Each upper arm of a delta robot turns in one of these; we need 72 a year. It hangs under a flat plate by two M6 screws from above, 20 mm either side of the arm's axis, which lies 42 mm below the plate.

Datum: the axis, and the arm's mid-plane across it. The arm's root is 16.8 mm thick and sweeps a radius of 29 mm. The arm swings from 3° above level to straight down, and must be free to do so.

Its shaft runs in two 20 × 32 × 7 bearings, centred 15.5 mm on one side and 16.5 on the other. A gear motor bolts on at the second side, 24 mm out, with a 32 mm spigot and four M4 screws on a 44 mm square. It gives 20 N m at peak.

A home sensor, M8 × 1, looks at the arm's side from the first side, 23 mm outward and 6 mm above the axis. Dust is kept off by a cover.

Both bearings and the motor's spigot must share one line, so I make the yoke in one piece: a 60 × 48 × 72 mm block of 6061-T6, milled from flat bar.

The 32 mm bore goes in from the motor's side in one pass, before the gap is cut. It ends 5 mm short of the far face, where a 28 mm hole leaves a shoulder for the far bearing. The motor's spigot centres in the same bore.

The gap is 24 mm wide, 3.6 mm clear of the arm's root on each side. Its ceiling lies 31 mm above the axis, past the 29 mm sweep, and leaves an 11 mm bridge for the two M6 threads.

At 20 N m those screws, 40 mm apart, see a couple of 500 N. Each M4 motor screw takes 20 / 0.031 / 4 = 160 N.

The sensor's thread goes through the far 12 mm cheek. About 3.8 mm of wall remains between it and the bearing seat.

CAD program (FreeCAD, mm):

```python
"""Shoulder yoke."""

import FreeCAD as App
import Part
from FreeCAD import Vector

PITCH = {3: 0.5, 4: 0.7, 5: 0.8, 6: 1, 8: 1.25, 10: 1.5}
EDGE_BREAK = 0.5
YOKE_W, YOKE_HALF, YOKE_UP, YOKE_DOWN, YOKE_GAP, YOKE_BRIDGE, YOKE_SCREW = 60, 24, 42, 30, 24, 31, 20
SHOULDER_BEARING = (20, 32, 7)  # 6804
SERVO_SCREW = 22
SENSOR_X, SENSOR_Z = 23, 6  # in the yoke's far cheek, out of the arm's way; the hub covers it from 20 degrees below level upward
SENSOR_PITCH = 1  # M8 x 1 to IEC 60947-5-2


class Bore:
    # tap: length of the thread, whose size is d; fine: a pitch that isn't coarse
    def __init__(self, at, along, d, depth, tap, fine=0):
        self.at = Vector(*at)
        self.along = Vector(*along)
        self.d = d
        self.depth = depth
        self.tap = tap
        self.fine = fine


def core_of(bore):
    return round(bore.d - (bore.fine or PITCH[bore.d]), 1)


def drill(shape, bores):
    """Drilled and tapped holes with their 118 degree points."""
    for b in bores:
        core = core_of(b)
        shape = shape.cut(Part.makeCylinder(core / 2, b.depth, b.at, b.along))
        shape = shape.cut(Part.makeCylinder(b.d / 2, b.tap, b.at, b.along))
        shape = shape.cut(Part.makeCone(core / 2, 0, 0.3 * core, b.at + b.along * b.depth, b.along))
    return shape


YOKE_SEAT_END = -YOKE_GAP / 2 - SHOULDER_BEARING[2]
YOKE_SEAT, YOKE_THROUGH = SHOULDER_BEARING[1], 28
YOKE_TOP_HOLES = [Bore((s * YOKE_SCREW, 0, YOKE_UP), (0, 0, -1), 6, YOKE_UP - YOKE_BRIDGE + 5, YOKE_UP - YOKE_BRIDGE + 2) for s in (-1, 1)]
YOKE_SIDE_HOLES = [Bore((s * SERVO_SCREW, YOKE_HALF, t * SERVO_SCREW), (0, -1, 0), 4, 16, 13.5) for s in (-1, 1) for t in (-1, 1)]
YOKE_CHEEK = YOKE_HALF - YOKE_GAP / 2
YOKE_SENSOR_HOLES = [Bore((SENSOR_X, -YOKE_HALF, SENSOR_Z), (0, 1, 0), 8, YOKE_CHEEK + 5 * SENSOR_PITCH, YOKE_CHEEK + 2 * SENSOR_PITCH, fine=SENSOR_PITCH)]


def make_shoulder_yoke():
    yoke = Part.makeBox(YOKE_W, 2 * YOKE_HALF, YOKE_UP + YOKE_DOWN, Vector(-YOKE_W / 2, -YOKE_HALF, -YOKE_DOWN))
    yoke = yoke.cut(Part.makeBox(YOKE_W, YOKE_GAP, YOKE_BRIDGE + YOKE_DOWN, Vector(-YOKE_W / 2, -YOKE_GAP / 2, -YOKE_DOWN)))
    seat_end = Vector(0, YOKE_SEAT_END, 0)
    yoke = yoke.cut(Part.makeCylinder(YOKE_SEAT / 2, 2 * YOKE_HALF, seat_end, Vector(0, 1, 0)))
    yoke = yoke.cut(Part.makeCylinder(YOKE_THROUGH / 2, YOKE_HALF, seat_end, Vector(0, -1, 0)))
    yoke = yoke.removeSplitter()
    rim = [e for e in yoke.Edges if isinstance(e.Curve, Part.Circle) and abs(e.CenterOfMass.y - YOKE_HALF) < 1e-4]
    yoke = yoke.makeChamfer(EDGE_BREAK, rim)
    yoke = drill(yoke, YOKE_TOP_HOLES + YOKE_SIDE_HOLES + YOKE_SENSOR_HOLES)
    return yoke.removeSplitter()


result = make_shoulder_yoke()
Part.show(result)
```
